In a sorting gate, steel rollers of 10 x 20 mm and 12 g arrive at 3 m/s, ten a second, and a flap sends each left or right. This piece forms the channel and takes the blows. It must not mark the rollers, and is replaced when worn.

Datum: flap shaft at x = y = 0; z = 0 on the rollers' axis; x toward the inlet; mm.

- Housing bed at z = -10, reaching to x = 103 and y = ±55, with a step at x = -77. Lid at z = 10.
- Two outlets in the step, bore 22, at y = ±36, z = 1.5.
- Flap: 60 long, hub 13 across, tip 2 thick, underside at z = -5, swinging 12° each way. Shaft collar 9.5.
- M4 lid screws at (80, ±24), (-10, ±44), (-60, 0).
- M6 cap screws, heads 10 across, at x = 65 and 95, y = ±40.
- 12 a year, plus spares.

Polyethylene yields under the blow and is softer than the roller, so HDPE takes the wear and leaves the steel unmarked. At this volume it is milled from plate, 180 x 110 x 20 mm, with the channel open at the top for one set-up.

The inlet is 16 mm wide. Just before the flap it widens to 34 mm: at 12° the tip's centre stands 59 x sin 12° = 12.3 mm off the middle and its inner side 11.3 mm, behind the 8 mm line of the inlet wall. No roller can hit the tip end on.

Behind the hub a splitter parts two branches, which end 18 mm wide and centred on the outlets. The floor lies at z = -5.5, half a millimetre under both roller and flap.

A 10.5 mm hole clears the shaft's collar. Holes of 11 mm pass the M6 heads, and the lid's own screws hold the liner down.

The model, in OpenSCAD:

```openscad
// Gate liner. A wearing part of polyethylene, which takes the parts' blows without marking them.

$fn = 96;
eps = 0.01;

bar = 60;
spine_u = -240;
gate_u = -350;
gate_x0 = -95;
gate_x1 = 103;
gate_w = 110;
gate_floor = -5.5;
outlet_v = 36;
chute_socket = 15;
liner_x0 = gate_x0 + chute_socket + 3;
liner_z = [-10, 10];
gate_bolts = [for (x = [-15, 15], y = [-40, 40]) [spine_u - bar / 2 - gate_u + x, y]];
lid_holes = [for (p = [[80, 24], [-10, 44]], side = [-1, 1]) [p.x, p.y * side], [-60, 0]];
clearance = 4.5;
bed = liner_z[0];
top = liner_z[1];

function unit(v) = v / norm(v);

// The points of an arc of radius r that rounds the corner b between a and c.
function arc(a, b, c, r) =
    let (
        u = unit(a - b),
        v = unit(c - b),
        half = acos(u * v) / 2,
        centre = b + unit(u + v) * r / sin(half),
        start = b + u * r / tan(half) - centre,
        a0 = atan2(start.y, start.x),
        turn = (180 - 2 * half) * sign(cross(b - a, c - b)),
        n = ceil($fn * abs(turn) / 360)
    )
    [for (i = [0:n]) centre + r * [cos(a0 + turn * i / n), sin(a0 + turn * i / n)]];

// A polygon of [x, y, corner radius].
module outline(points) {
    n = len(points);
    xy = [for (p = points) [p[0], p[1]]];
    polygon([
        for (i = [0:n - 1])
            each points[i][2] > 0
                ? arc(xy[(i + n - 1) % n], xy[i], xy[(i + 1) % n], points[i][2])
                : [xy[i]]
    ]);
}

// The Y: an inlet, a recess that hides the flap's tip, and two branches round a splitter.
module gate_channel() {
    end = liner_x0 - 10;
    r = 4;
    wall = [
        [gate_x1 + 10, 8, 0],
        [70, 8, r],
        [70, 17, r],
        [50, 17, r],
        [0, 27, r],
        [-58, outlet_v + 9, r],
        [end, outlet_v + 9, 0],
        [end, outlet_v - 9, 0],
        [-62, outlet_v - 9, r],
        [-7.5, 5.5, 0]
    ];
    outline(concat(
        wall,
        [for (i = [len(wall) - 1:-1:0]) [wall[i][0], -wall[i][1], wall[i][2]]]
    ));
}

// Liner and lid share their outline; the gate's bolts pass through both.
module gate_plate(t) {
    linear_extrude(t)
        difference() {
            offset(r = 3)
                offset(delta = -3)
                    translate([liner_x0, -gate_w / 2])
                        square([gate_x1 - liner_x0, gate_w]);
            for (p = lid_holes)
                translate(p) circle(d = clearance);
            for (p = gate_bolts)
                translate(p) circle(d = 11);
        }
}

difference() {
    translate([0, 0, bed])
        gate_plate(top - bed);
    translate([0, 0, gate_floor])
        linear_extrude(top - gate_floor + eps)
            gate_channel();
    translate([0, 0, bed - eps])
        cylinder(d = 10.5, h = gate_floor - bed + 2 * eps);
}
```
